Your part is the handle of a toy screwdriver for children from three years, 10,000 a year.

It takes a round wooden shaft, 11 mm across, on its axis; 30 mm of the shaft goes into the handle and is glued there. When not in use the screwdriver hangs, shaft down, in a 23 mm round hole in a shelf. The handle's lower end must rest on the hole's rim and not drop through.

The child spins loose-running wooden bolts with it, at up to 0.2 N m. Under the toy safety rules the shaft must stand a 90 N pull. Expect drops on hard floors and damp hands.

A small fist needs something thick to twist and a hollow for the fingers. The handle is 85 mm long, 27 mm across at the belly, and narrows to about 20 mm at the neck. Below the neck it swells again to a 25 mm bead, 1 mm wider all round than the shelf's hole, so it can't drop through. The bead's lower edge is rounded to 2.5 mm, which guides it into the hole but doesn't hold it upright: most of the weight is above the shelf, so the screwdriver can lean in the hole. On the toy workbench the square behind it pushes it about 2 mm off centre, to a lean of about 6°.

It is turned from beech on an automatic lathe, bored in the same set-up, then tumbled and painted outside. The far end is almost a half ball, with no edge to hurt in a fall.

The bore is 11.1 mm across and 30 mm deep, with 4.5 mm of wood round it at the neck. Its glue face is π × 11 × 30 = 1,040 mm², so 90 N gives 0.09 MPa and 0.2 N m even less.

CAD program (CadQuery, mm):

```python
"""Driver handle. z runs from the bead down the shaft."""

import cadquery as cq

GLUE = 0.1
DRIVER_D, DRIVER_L, DRIVER_NECK_D, BEAD_D, BEAD_H = 27, 85, 20, 25, 6
DRIVER_SHAFT_D = 11
DRIVER_IN = 30


def outline(*corners):
    """A face through corners (x, y, radius)."""
    points = [c[:2] for c in corners]
    sketch = cq.Sketch().polygon(points + points[:1])
    for x, y, radius in corners:
        if radius > 0:
            corner = cq.selectors.NearestToPointSelector((x, y, 0))
            sketch = sketch.reset().vertices(corner).fillet(radius)
    return sketch.reset()


bead, neck, belly = BEAD_D / 2, DRIVER_NECK_D / 2, DRIVER_D / 2
profile = outline((0, 0, 0), (0, -DRIVER_L, 0), (belly, -DRIVER_L, belly - 1), (belly, -0.6 * DRIVER_L, 250),
                  (neck, -1.4 * BEAD_H, 3), (bead, -0.8 * BEAD_H, 3), (bead, 0, 2.5))
handle = cq.Workplane("XZ").placeSketch(profile).revolve(360, (0, 0, 0), (0, 1, 0))
shaft_hole = cq.Workplane("XY").circle((DRIVER_SHAFT_D + GLUE) / 2).extrude(-DRIVER_IN)

result = handle.cut(shaft_hole)
```
